While pressing fruit, the user turns this part to choose how dry the pulp comes out: the free outlet should go from 15 mm² or less to at least 55 mm². It screws on a plastic nose with a 20 × 3 mm right-hand thread (root 18.6 mm) and a 14.6 mm bore. Behind the nose's end face lie the 8 mm tip of the auger, starting at 2.5 mm, and an O-ring 17 × 2 at 14.5 mm, on a groove floor of 17.6 mm, which should seal the part and keep its setting. Pulp pushes outward with up to 150 N, hands are wet, the part is washed at 60 °C, and the run is 100,000 a year.

PP is flexible enough to be pushed off a threaded core, which saves an unscrewing mould. The price is a shallow ridge that engages 0.55 mm. With about two turns in mesh, 150 N presses on it with 150 / 70 = 2.1 MPa.

A nozzle 14 mm across slides into the nose and narrows to a 9 mm throat. Screwed home, the throat surrounds the 8 mm tip and leaves a 0.5 mm ring of 13 mm². After 1⅓ turns out, the throat's full 64 mm² is free. The nose's end face stops the cap at the dry end.

The skirt's bore, about 20.8 mm, squeezes the O-ring by some 20 % through those 1⅓ turns. Eight flutes and a wider rim give wet fingers a hold.

CAD program (CadQuery, mm):

```python
"""Pulp cap, along Z from its outer face toward the nose.

The nose's end face is at Z = 2.5 with the cap screwed home; CAP_X and NOSE_X place the cap one turn out, with that face at Z = 5.5.
"""

from math import radians, tan
import cadquery as cq

WALL = 2.5
NOSE_X = -82.5
NOSE_BORE = 7.3
THREAD_PITCH = 3
THREAD_BORE = 10.02
THREAD_RIDGE = 9.45
THREAD_LAND, THREAD_FLANK, THREAD_END = 1, 30, 13  # the inside ridges end at that height
CAP_X, CAP_L, CAP_R, CAP_RIM_R, CAP_HOLE_R, CAP_FLUTES = -88, 22, (12, 13.3), 14.7, 6, 8
OUTLET_R, OUTLET_Z, NOZZLE_L = 4.5, (5, 6), 8.5  # a nozzle in the cap slides in the nose; one turn closes its throat over the auger's tip
CAP_SEAL_R = 10.4


def thread(root, crest, phase, start, end):
    """A right-hand ridge about Z from radius root to radius crest, between two heights; it crosses +X at the height phase."""
    foot, land = root + (0.2 if root > crest else -0.2), THREAD_LAND / 2
    half = land + abs(crest - foot) * tan(radians(THREAD_FLANK))
    path = cq.Wire.makeHelix(THREAD_PITCH, end - start, root, center=cq.Vector(0, 0, start))
    return (
        cq.Workplane("XZ")
        .polyline([(foot, start - half), (crest - 0.02, start - land), (crest + 0.02, start + land), (foot, start + half)])
        .close()
        .sweep(cq.Workplane(obj=path), isFrenet=True)
        .rotate((0, 0, 0), (0, 0, 1), 360 * (start - phase) / THREAD_PITCH)
    )


def finger_flutes(count, r0, z0, r1, z1):
    """Round cutters for the cap's flutes; r is the radius of their bottom."""
    cutter = (
        cq.Workplane("XY", origin=(0, 0, z0))
        .moveTo(r0 + 3, 0).circle(3)
        .workplane(offset=z1 - z0)
        .moveTo(r1 + 3, 0).circle(3)
        .loft()
    )
    return [cutter.rotate((0, 0, 0), (0, 0, 1), 360 * (k + 0.5) / count) for k in range(count)]


slide = NOSE_BORE - 0.3
nozzle = [(slide + 0.05, WALL), (slide - 0.05, NOZZLE_L), (slide - 0.6, NOZZLE_L), (OUTLET_R, OUTLET_Z[1]), (OUTLET_R, OUTLET_Z[0]), (CAP_HOLE_R - 0.1, OUTLET_Z[0] - 0.5)]
corners = [
    (CAP_HOLE_R, 0), (CAP_R[0], 0), (CAP_R[1], CAP_L - 2), (CAP_RIM_R, CAP_L - 2), (CAP_RIM_R, CAP_L), (CAP_SEAL_R + 0.5, CAP_L),
    (CAP_SEAL_R, CAP_L - 1), (CAP_SEAL_R - 0.1, THREAD_END + 2), (THREAD_BORE + 0.17, THREAD_END + 1), (THREAD_BORE, WALL), *nozzle,
]
profile = (
    cq.Sketch()
    .polygon([*corners, corners[0]])
    .vertices(cq.selectors.NearestToPointSelector((CAP_R[0], 0, 0)))
    .fillet(1.2)
    .reset()
    .vertices(cq.selectors.NearestToPointSelector((CAP_RIM_R, CAP_L - 2, 0)))
    .fillet(0.6)
    .reset()
)

cap = cq.Workplane("XZ").placeSketch(profile).revolve(360, (0, 0, 0), (0, 1, 0))
for flute in finger_flutes(CAP_FLUTES, CAP_R[0] - 0.45, 0, CAP_R[1] - 0.9, CAP_L - 2):
    cap = cap.cut(flute)
cap = cap.union(thread(THREAD_BORE + 0.1, THREAD_RIDGE, NOSE_X - CAP_X, WALL + 1.5, THREAD_END))

result = cap
```
